The thumb of a prosthetic hand swings by hand on a carrier between two bearings; this is the one at the finger end. Origin: its fixing screw, on the flat frame; x toward the wrist, y toward the thumb, z up.

- Fixing: M3 from below at the origin, 2 mm dowel at y = 4.5, entering 3 mm.
- Swing axis: y = 1.7, 11.2 mm high above the origin, rising 9° toward the wrist.
- The carrier's end face is 2.8 mm along the axis from there, toward the wrist. Two disc springs, 8 mm across and 1.1 mm together, press on it with 357 N, set by an M5 × 0.8 screw with a 3 mm pilot.
- A 3 mm pin projects 3.2 mm from the carrier at radius 5.9 mm. It must stop at -4° and 91°, from y toward the palm.
- A fixed wall at x = -3.25, up to z = 6.9, may take the thrust.

Quantity: 400 a year.

The springs push this piece away from the carrier with 357 N, 11.2 mm above its foot. I let the leg lean on the wall behind it. The free lever is then about 4.3 mm, and a section 9.6 × 5.4 mm sees 357 × 4.3 / 47 = 33 MPa.

It is milled from 7075 aluminium. The foot is cut 9° off square to the bearing face, so it stands flat on the frame while the M5 thread follows the leaning axis. The thread runs through the full 5.9 mm. The bearing face stops 1.3 mm short of the carrier, which leaves room for the springs.

Round the thread is a disc of 9 mm radius, 3.3 mm thick. A curved slot 2.3 mm deep in its face takes the carrier's pin, which enters 1.9 mm, and the slot's ends are the two stops. The slot has 0.03 mm of play on each side of the pin. Two scallops are cut in the rim.

The model, in build123d:

```python
"""Thumb support, drawn along the swing axis: x runs on it toward the wrist, and z leans 9° with it.
The origin lies on the axis, 50.6 mm toward the wrist from where it passes the fixing screw."""

import math
from build123d import *

KNUCKLES = {"little": (-84.5, -30, 0), "ring": (-90, -12, -1.5), "middle": (-95, 8, -3.5), "index": (-92.8, 30, -1.5)}
SWING_RANGE = 95
FIT = 0.05  # play between machined faces
DOWEL_ROOM = 0.3  # under a dowel in a blind hole
PITCHES = {2: 0.4, 2.5: 0.45, 3: 0.5, 4: 0.7, 5: 0.8}
BLOCK_L = 20.2
MOUNT_L = 9
SWING_AT, SWING_LEAN, SWING_POSE = (-10.3, 17.5, 8.6), 9, -4
STOP_PIN_D = 3
STOP_PIN_R = 5.9
STOP_SLOT = 2.3
SUPPORT_FACE, SUPPORT_DISC, SUPPORT_END, SUPPORT_R, SUPPORT_LEG_W = -49.1, -52.4, -55, 9, 9.6
FRAME_TOP = -10.5
FRAME_LOW = -13.5
SUPPORT_SCREW = (-60.3, 15.8)
SUPPORT_THREAD = 6
BUTTRESS_TOP = -3.6
DOWEL_D = 2
DOWEL_L = 6
SUPPORT_DOWEL = (-60.3, 20.3)
PIVOT_THREAD = 5


class Via(tuple):
    """In an outline: a point that an arc passes on its way from the point before to the next."""


def polar(r, angle, centre=(0, 0)):
    return centre[0] + r * math.cos(math.radians(angle)), centre[1] + r * math.sin(math.radians(angle))


def outline(points, place):
    """A closed sketch. A third number rounds a corner; place turns two coordinates into three."""
    spots, stops = [Vector(*place(*p[:2])) for p in points], []
    for k, (p, here) in enumerate(zip(points, spots)):
        if len(p) == 3:
            a, b = (spots[k - 1] - here).normalized(), (spots[(k + 1) % len(spots)] - here).normalized()
            half = math.radians(a.get_angle(b)) / 2
            run, rise = p[2] / math.tan(half), p[2] / math.sin(half) - p[2]
            stops += [(here + a * run, False), (here + (a + b).normalized() * rise, True), (here + b * run, False)]
        else:
            stops.append((here, isinstance(p, Via)))
    edges = []
    for k, (here, via) in enumerate(stops):
        (before, _), (after, arc_next) = stops[k - 1], stops[(k + 1) % len(stops)]
        if via:
            edges.append(Edge.make_three_point_arc(before, here, after))
        elif not arc_next and (after - here).length > 1e-5:
            edges.append(Edge.make_line(here, after))
    return Face(Wire(edges))


def rect(a0, a1, b0, b1, r=0):
    return [(a, b, r) if r else (a, b) for a, b in ((a0, b0), (a1, b0), (a1, b1), (a0, b1))]


def slot(a, b, width):
    way, r = math.degrees(math.atan2(b[1] - a[1], b[0] - a[0])), width / 2
    return [polar(r, way + 90, a), Via(polar(r, way + 180, a)), polar(r, way - 90, a), polar(r, way - 90, b), Via(polar(r, way, b)), polar(r, way + 90, b)]


def along_x(points, x0, x1, mode=Mode.ADD):
    """Extrudes an outline of (y, z)."""
    return extrude(outline(points, lambda y, z: (x0, y, z)), x1 - x0, dir=(1, 0, 0), mode=mode)


def along_y(points, y0, y1, mode=Mode.ADD):
    """Extrudes an outline of (x, z)."""
    return extrude(outline(points, lambda x, z: (x, y0, z)), y1 - y0, dir=(0, 1, 0), mode=mode)


def spun(points, at=(0, 0, 0), way=(0, 0, 1), mode=Mode.ADD):
    """Revolves an outline of (radius, distance along the axis)."""
    plane = Plane(at, z_dir=way)
    return revolve(outline(points, lambda r, h: plane.from_local_coords((r, 0, h))), Axis(at, way), mode=mode)


def peg(at, way, d, length, mode=Mode.ADD, end_d=None):
    return spun([(0, 0), (d / 2, 0), ((end_d or d) / 2, length), (0, length)], at, way, mode)


def bore(at, way, d, depth, end_d=None):
    peg(at, way, d, depth, Mode.SUBTRACT, end_d)


def tapped(at, way, d, depth):
    """A blind thread, with the tap drill's hole and point under it."""
    core, below = (d - PITCHES[d]) / 2, depth + 2 * PITCHES[d]
    spun([(0, 0), (d / 2, 0), (d / 2, depth), (core, depth), (core, below), (0, below + 0.36 * core)], at, way, Mode.SUBTRACT)


def dowel_hole(at, way, d, depth):
    """A blind reamed hole for a dowel that goes in so deep."""
    bore(at, way, d, depth + DOWEL_ROOM)


X = Vector(1, 0, 0)
CUT = Mode.SUBTRACT
MOUNTS = [(x + BLOCK_L + FIT, y, z) for x, y, z in KNUCKLES.values()]  # the fingers' seats on the frame; the fixed wall stands MOUNT_L toward the wrist from the index finger's
BUTTRESS_X = MOUNTS[3][0] + MOUNT_L
SWING = Location(SWING_AT) * Rot(0, -SWING_LEAN, 0)


def spot(place, *point):
    return (place * Pos(*point)).position


inverse = SWING.inverse()
upright = lambda corners: [tuple(spot(inverse, x, SWING_AT[1], z))[::2] for x, z in corners]
up = spot(inverse, 0, 0, 1) - inverse.position
on_arc = lambda r, angle: polar(r, SWING_POSE + angle)
r, play = STOP_PIN_R, STOP_PIN_D / 2 + 0.03
with BuildPart() as part:
    peg((SUPPORT_DISC, 0, 0), X, 2 * SUPPORT_R, SUPPORT_FACE - SUPPORT_DISC)
    along_x(slot((0, 0), (0, -14), SUPPORT_LEG_W), SUPPORT_END, SUPPORT_FACE)
    along_y(upright(rect(-70, -50, -20, FRAME_TOP)), -10, 10, CUT)
    along_y(upright(rect(-70, BUTTRESS_X, -20, BUTTRESS_TOP + 0.2)), -10, 10, CUT)
    for angle in (15, 115):  # scallops in the rim
        bore((SUPPORT_END, *polar(SUPPORT_R + 1.3, angle)), X, 4.4, 10)
    along_x([on_arc(r + play, 0), Via(on_arc(r + play, 45)), on_arc(r + play, SWING_RANGE), Via(polar(play, SWING_POSE + SWING_RANGE + 90, on_arc(r, SWING_RANGE))), on_arc(r - play, SWING_RANGE),
             Via(on_arc(r - play, 45)), on_arc(r - play, 0), Via(polar(play, SWING_POSE - 90, on_arc(r, 0)))], SUPPORT_FACE - STOP_SLOT, SUPPORT_FACE, CUT)
    bore((SUPPORT_END, 0, 0), X, PIVOT_THREAD, 10)
    tapped(spot(inverse, *SUPPORT_SCREW, FRAME_TOP), up, 3, SUPPORT_THREAD)
    dowel_hole(spot(inverse, *SUPPORT_DOWEL, FRAME_TOP), up, DOWEL_D, DOWEL_L - FRAME_TOP + FRAME_LOW)

result = part.part
```
